Design the hand knob that fastens a centrifuge rotor and its lid. Gloved hands turn it with up to 3 N·m, and it then presses down with 1.1 kN.

Datum: its lowest, pressing face, on the axis.

- Steel stem, permanently fixed in the knob: an 11 mm shank comes up through the datum to a knurled head, 18.5 mm across, from 4 to 22 mm above it.
- Below: a flat PTFE washer, 44 mm across. It covers a 3 mm vent at 16.7 mm radius in the lid, which the knob must press shut at every angle.
- On top: a round plastic cap, 2.5 mm thick, to be welded in. Its lower half is 36.3 mm across, its upper half 36.9 mm, and its underside has a gate mark up to 0.6 mm high in the middle.

The chamber leaves 50 mm above datum. Steam at 121 °C, ethanol and detergent all reach it. Quantity: 600 a year.

Glass-filled polypropylene stands steam and ethanol, and moulding it over the knurled head fixes the stem without another part. The head's underside bears on about 174 mm² of plastic, so 1.1 kN gives 6.3 MPa.

The grip is 57 mm across with 60 ribs; 3 N·m then takes about 53 N on each side. It sits on a 43 mm neck, 14 mm high, which leaves room for fingertips below.

Solid, this would be some 19 mm thick beside the stem and would sink and warp. So it is cored 9.5 mm up under the grip, and down from the top round the stem to 3.5 mm above the datum. Six 1.6 mm webs tie the stem's core to the neck. The cap closes these wells in a 36.6 mm pocket, with a dimple for its gate mark.

A land 5 mm wide and 0.3 mm high, centred on 16.7 mm radius, puts the whole thrust round the vent. The tall walls have at least 1° of draft, and the mould parts under the smooth rim.

CAD program (build123d, mm):

```python
"""Knob."""

from math import radians, tan
from build123d import *

LID_T = 4.5
LIP_H = 3.5
BOSS_H = 3.5
RECESS_DEPTH = 7.5
VENT_R = 16.7
BOSS_Z = -LIP_H - BOSS_H
RECESS_Z = BOSS_Z + RECESS_DEPTH
WASHER_T = 1.5
KNOB_R, NECK_R, NECK_H, KNOB_RIM_Z, KNOB_H = 28.5, 21.5, 14, 25, 28
FIELD_R, FIELD_DEPTH, RIM_BAND = 18.3, 0.3, 1.3
RIBS, RIB_R, DRAFT = 60, 1, 1
POCKET_W, POCKET_DEPTH = 3.5, 9.5  # cored under the grip
WELL_R, CORE_R, FLOOR_T, WEBS, WEB_T, CAP_T = 17.8, 12, 3.5, 6, 1.6, 2.5  # the neck is cored under the field, which is a cap
DIMPLE_D, DIMPLE_DEPTH = 6, 0.8  # in the knob's core, takes the vestige of the cap's gate
LAND_W, LAND_H = 5, 0.3  # puts the whole thrust on the washer round the vent
CAP_Z = KNOB_H - FIELD_DEPTH - CAP_T
THREAD_D, PITCH, STICK_OUT = 9.525, 25.4 / 16, 15
RELIEF_D, RELIEF_W = 7.5, 3.2
NOSE_D, NOSE_L = 7.5, 2.5
SHANK_D, SHOULDER_Z = 11, -WASHER_T - 0.3  # the washer rides here, trapped by a sleeve that is screwed onto the stem from below, through the lid, and lifts the washer off the vent
HEAD_D, HEAD_Z, HEAD_H = 18.5, 4, 18  # knurled
BARREL_L = 21.5
END_PLAY = 2.5 * PITCH  # of the knob in the lid
SLEEVE_Z = RECESS_Z - END_PLAY - BARREL_L - LID_T - WASHER_T
TIP_Z = SLEEVE_Z - STICK_OUT
STEM_THREAD = [(NOSE_D / 2, TIP_Z, 1.2), (NOSE_D / 2, TIP_Z + NOSE_L - 1), (THREAD_D / 2, TIP_Z + NOSE_L), (THREAD_D / 2, SHOULDER_Z)]
STEM_SHANK = [(SHANK_D / 2, SHOULDER_Z), (SHANK_D / 2, HEAD_Z, 0.8), (HEAD_D / 2, HEAD_Z, 0.5)]
STEM_HEAD = [(HEAD_D / 2, HEAD_Z + HEAD_H - 1), (HEAD_D / 2 - 1, HEAD_Z + HEAD_H)]
ON_END = (Align.CENTER, Align.CENTER, Align.MIN)


def half_section(*corners):
    """The sketch of a turned shape, on the XZ plane."""
    with BuildSketch(Plane.XZ) as section:
        Polygon(*[corner[:2] for corner in corners], align=None)
        for r, z, *rounded in corners:
            if rounded:
                fillet(section.vertices().sort_by_distance((r, z, 0))[0], *rounded)
    return section.sketch


def groove(root_d, top, width):
    """What a grooving blade takes out of a shaft."""
    with BuildPart() as cut:
        revolve(half_section((root_d / 2, top), (root_d, top), (root_d, top - width), (root_d / 2, top - width)))
    return cut.part


def make_stem():
    with BuildPart() as stem:
        revolve(half_section((0, TIP_Z), *STEM_THREAD, *STEM_SHANK, *STEM_HEAD, (0, HEAD_Z + HEAD_H)))
        add(groove(RELIEF_D, SHOULDER_Z, RELIEF_W), mode=Mode.SUBTRACT)
    return stem.part


lean = tan(radians(DRAFT))
skirt_h, skirt_r = KNOB_RIM_Z - NECK_H, KNOB_R - RIB_R
pocket_r, pocket_z = NECK_R + (NECK_H + POCKET_DEPTH) * lean, NECK_H + POCKET_DEPTH
land_in, land_out = VENT_R - LAND_W / 2, VENT_R + LAND_W / 2
with BuildPart() as knob:
    revolve(half_section(
        (0, LAND_H), (land_in - LAND_H, LAND_H), (land_in, 0), (land_out, 0), (land_out + LAND_H, LAND_H),
        (NECK_R, LAND_H, 0.4), (pocket_r, pocket_z, 1), (pocket_r + POCKET_W - 1, pocket_z, 1),
        (NECK_R + POCKET_W, NECK_H), (skirt_r - skirt_h * lean, NECK_H), (skirt_r, KNOB_RIM_Z),
        (KNOB_R, KNOB_RIM_Z), (KNOB_R - RIM_BAND * lean, KNOB_RIM_Z + RIM_BAND, 0.8),
        ((KNOB_R + FIELD_R) / 2, KNOB_H - 0.3, 30), (FIELD_R + FIELD_DEPTH, KNOB_H),
        (FIELD_R, KNOB_H - FIELD_DEPTH), (FIELD_R, CAP_Z),
        (DIMPLE_D / 2, CAP_Z), (DIMPLE_D / 2 - DIMPLE_DEPTH, CAP_Z - DIMPLE_DEPTH), (0, CAP_Z - DIMPLE_DEPTH)))
    with Locations((0, 0, NECK_H)), PolarLocations(skirt_r - 0.1, RIBS):
        Cone(RIB_R - skirt_h * lean, RIB_R, skirt_h, align=ON_END)
    with BuildSketch(Plane.XY.offset(CAP_Z)) as wells:
        Circle(WELL_R)
        Circle(CORE_R, mode=Mode.SUBTRACT)
        with PolarLocations((CORE_R + WELL_R) / 2, WEBS, 180 / WEBS):
            Rectangle(WELL_R - CORE_R + 2, WEB_T, mode=Mode.SUBTRACT)
        fillet(wells.vertices(), 1.2)
    extrude(amount=FLOOR_T - CAP_Z, taper=DRAFT, mode=Mode.SUBTRACT)
    fillet(knob.edges(Select.LAST).group_by(Axis.Z)[0], 0.7)
    add(make_stem(), mode=Mode.SUBTRACT)

result = knob.part
```
